- Pads the steel cradle that holds a patient's calf in an ankle exerciser.
- Datum: inner face of the cradle's back, and its bottom edge.
- The cradle is a U, 133.4 mm wide inside, with 27 mm inside corner radii. Its sides reach 76 mm forward.
- It is 93 mm high at the back. From 29 to 42 mm forward the top edge rises to 97 mm; the front top corner has a 28 mm radius.
- Each side has an upright strap slot, 40 × 4 mm, centred 68.5 mm forward and 46 mm up.
- Screw ends and two cover tongues stop 0.3 mm short of the inner faces.
- Calves up to 120 mm wide must fit.
- The calf presses back with up to 270 N.
- Skin contact, sweat, disinfectant wipes; replaced at depots.
- 2,000 a year.

The liner has to soften a steel U without using up its width. I die-cut it from 3 mm self-adhesive EVA foam, which leaves 127.4 mm for a 120 mm calf. On the flat part of the back, about 79 × 93 mm, 270 N makes only 0.04 N/mm², so thin foam will do.

It is one flat piece, about 258 mm long, laid round both corners. Its outer radius there is the cradle's 27 mm and its inner one 24 mm, so no seam lies against the calf. The outline follows the cradle's edges, including the raised front and its rounded corners, and padding reaches every edge that the leg can touch.

Only the two strap slots are cut through. Screw ends and tongues stop below the steel's surface, so the foam runs over them unbroken and keeps them off the skin. The adhesive lets a depot peel off a worn liner and lay in a new one.

CAD program (build123d, mm):

```python
"""Cradle liner.

The origin is on the ankle's pivot axis, midway between the sides; y runs to the rear and z up the calf.
The inner face of the cradle's back is at y = 30, and its bottom edge at z = 178."""

from math import asin, atan2, cos, degrees, hypot, pi, radians, sin
from build123d import *

PLATE = 3  # the cradle's steel, and that of the hood round it
FOAM = 3
NEST_PLAY = 0.3  # a side, between coated sheet parts that go into each other
HOOD_HALF = 73
HOOD_REAR = 92
CALF_FRONT, CALF_TOP, CALF_CORNER = -46, 275, 28
HOOD_IN = HOOD_HALF - PLATE
CRADLE_BACK, CRADLE_LOW, CRADLE_TOP, CRADLE_BEND = 33, 178, 271, 27
CRADLE_HALF = HOOD_IN - NEST_PLAY  # half the cradle's outside width, inside the hood
SLOT_L = 40
SLOT_W = 4
SLOT_EDGE = 7.5
UPPER_SLOT_Z = 224
SIDES = (1, -1)  # left, right


def polar(radius, angle, centre=(0, 0)):
    return (centre[0] + radius * cos(radians(angle)), centre[1] + radius * sin(radians(angle)))


def turns(corners, closed):
    """Corners (u, v, radius) as the circles that round them: centre and radius, negative for a right turn."""
    found = []
    for k, (u, v, *radius) in enumerate(corners):
        if not radius or not closed and k in (0, len(corners) - 1):
            found.append((u, v, 0))
            continue
        before, after = corners[k - 1], corners[(k + 1) % len(corners)]
        way = atan2(v - before[1], u - before[0])
        turn = (atan2(after[1] - v, after[0] - u) - way + pi) % (2 * pi) - pi
        r = radius[0] if turn > 0 else -radius[0]
        found.append((*polar(r / cos(turn / 2), degrees(way + turn / 2) + 90, (u, v)), r))
    return found


def trace(circles, closed, aside=0):
    """The lines and arcs that run round these circles like a belt, set aside to the left."""
    pairs = list(zip(circles, circles[1:] + circles[:closed]))
    ways = [degrees(atan2(b[1] - a[1], b[0] - a[0]) - asin((b[2] - a[2]) / hypot(b[0] - a[0], b[1] - a[1]))) for a, b in pairs]
    edges = []
    for k, (a, b) in enumerate(pairs):
        edges.append(Edge.make_line(polar(a[2] - aside, ways[k] - 90, a), polar(b[2] - aside, ways[k] - 90, b)))
        if b[2]:
            sweep = (ways[(k + 1) % len(ways)] - ways[k]) % (360 if b[2] > 0 else -360)
            edges.append(Edge.make_three_point_arc(*[polar(b[2] - aside, ways[k] - 90 + f * sweep, b) for f in (0, 0.5, 1)]))
    return edges


def hull(*circles):
    return Face(Wire(trace(list(circles), True)))


def outline(*corners):
    return hull(*turns(corners, True))


def band(thick, *circles):
    """The section of a strip whose centre line runs round these circles."""
    left, right = (trace(list(circles), False, s * thick / 2) for s in SIDES)
    return Face(Wire([*left, Edge.make_line(left[-1] @ 1, right[-1] @ 1), *right[::-1], Edge.make_line(right[0] @ 0, left[0] @ 0)]))


def bent(thick, inside, *corners):
    """The section of a sheet whose centre line has these corners, all bent to one inside radius."""
    return band(thick, *turns([(*c, inside + thick / 2) for c in corners], False))


def channel(half, back, tip, thick, inside):
    """A U by its outside sizes, with the web at v = back and the legs ending at v = tip."""
    u, v = half - thick / 2, back + (thick / 2 if tip > back else -thick / 2)
    return bent(thick, inside, (-u, tip), (-u, v), (u, v), (u, tip))


UPPER_SLOT = (CALF_FRONT + SLOT_EDGE, UPPER_SLOT_Z)


def cradle_side():
    """The cradle and its liner seen from the side."""
    with BuildSketch() as side:
        add(outline((CALF_FRONT, CRADLE_LOW, 2), (HOOD_REAR, CRADLE_LOW), (HOOD_REAR, CRADLE_TOP), (1, CRADLE_TOP, 15), (-12, CALF_TOP, 15), (CALF_FRONT, CALF_TOP, CALF_CORNER)))
        with Locations(UPPER_SLOT):
            SlotOverall(SLOT_L, SLOT_W, rotation=90, mode=Mode.SUBTRACT)
    return side.sketch


with BuildPart() as liner:
    with BuildSketch(Plane.XY.offset(CRADLE_LOW)):
        add(channel(CRADLE_HALF - PLATE, CRADLE_BACK - PLATE, CALF_FRONT, FOAM, CRADLE_BEND - FOAM))
    extrude(amount=CALF_TOP - CRADLE_LOW)
    with BuildSketch(Plane.YZ):
        add(cradle_side())
    extrude(amount=HOOD_HALF, both=True, mode=Mode.INTERSECT)

result = liner.part
```
